This lever lifts one front corner of a mower's cutting deck. Take its pivot as datum, y forward, z up, with the deck raised.

- Pivot: a 12 mm pin. A boss 24 across must be fixed to one face here.
- Push pin: 8 mm, at (14.5, 58.2). A tie rod's fork with an 8 mm slot straddles the lever there.
- Cross tube: 20 mm, at (26.6, 106.7), held rigidly; it joins the levers of both sides.
- Deck: an M8 bolt at (-178.7, -21.9).

The lever swings 50 degrees. A 3 g bump puts 300 N down on the deck bolt and, on the push pin, about 840 N from the actuator and 910 from the tie rod. On a 45 degree bank the same bump pushes the deck bolt sideways with 210 N, and the deck has little room to sway. Grass and water reach it. 800 a year.

Four holes in one plane call for a flat plate. The fork's 8 mm slot allows 6 mm with 1 mm free on each side, so thickness cannot be added against sideways bending; width and strength must do it. I choose S355.

The arm to the deck is 40 wide at the pivot and tapers to 28 round the bolt. Sideways, 210 N at 168 mm, the boss's edge, gives 35.3 N m on about 235 mm³, or 150 MPa of 355. The downward load adds only some 32 MPa.

The upright part tapers from 36 to 30 wide round the cross tube. The corner between it and the arm has a 15 mm radius, because both bend there.

The tube's hole is 20.3, to slip over before welding. The 8.2 holes suit the 8 mm screw and the M8 bolt. The pivot is 12 with small chamfers, and is reamed after welding, since heat would pull a finished hole out of line. Laser cutting gives the outline.

CAD program (CadQuery, mm):

```python
"""Inner lever, about its pivot. Here x is the brief's y, forward, and y is its z, up; the thickness lies along z, half each way."""

import math
import cadquery as cq

THICK = 6
PIVOT_D = 12
PIVOT_EDGE = 0.5
LEVER_LEAN = 14
PUSH_R = 60
BAR_R = 110
BAR_D = 20
ARM_L, ARM_DROOP, ARM_END_R, LEVER_R, LEVER_TOP_R = 180, 7, 14, 18, 15
EYE_HOLE = 8.2


def sin(a):
    return math.sin(math.radians(a))


def cos(a):
    return math.cos(math.radians(a))


def polar(r, angle, centre=(0, 0)):
    return (centre[0] + r * cos(angle), centre[1] + r * sin(angle))


def limb(r, length, angle, end_r):
    """A plate drawn tight round a disc at the pivot and a disc at its far end."""
    end = polar(length, angle)
    side = math.degrees(math.acos((r - end_r) / length))
    return (
        cq.Workplane("XY", origin=(0, 0, -THICK / 2))
        .moveTo(*polar(r, angle + side))
        .threePointArc(polar(r, angle + 180), polar(r, angle - side))
        .lineTo(*polar(end_r, angle - side, end))
        .threePointArc(polar(end_r, angle, end), polar(end_r, angle + side, end))
        .close()
        .extrude(THICK)
    )


PUSH, BAR, ARM = polar(PUSH_R, 90 - LEVER_LEAN), polar(BAR_R, 90 - LEVER_LEAN), polar(ARM_L, 180 + ARM_DROOP)  # from the pivot

plate = (
    limb(LEVER_R, BAR_R, 90 - LEVER_LEAN, LEVER_TOP_R)
    .union(limb(LEVER_R + 2, ARM_L, 180 + ARM_DROOP, ARM_END_R))
    .edges("|Z")
    .edges(cq.selectors.NearestToPointSelector((-LEVER_R, LEVER_R, 0)))
    .fillet(15)
)

plate = (
    plate.faces(">Z")
    .workplane(origin=(0, 0, 0))
    .pushPoints([(0, 0)])
    .hole(PIVOT_D)
    .pushPoints([PUSH, ARM])
    .hole(EYE_HOLE)
    .pushPoints([BAR])
    .hole(BAR_D + 0.3)
)

result = (
    plate.edges("%CIRCLE")
    .filter(lambda e: abs(e.radius() - PIVOT_D / 2) < 0.01)
    .chamfer(PIVOT_EDGE)
)
```
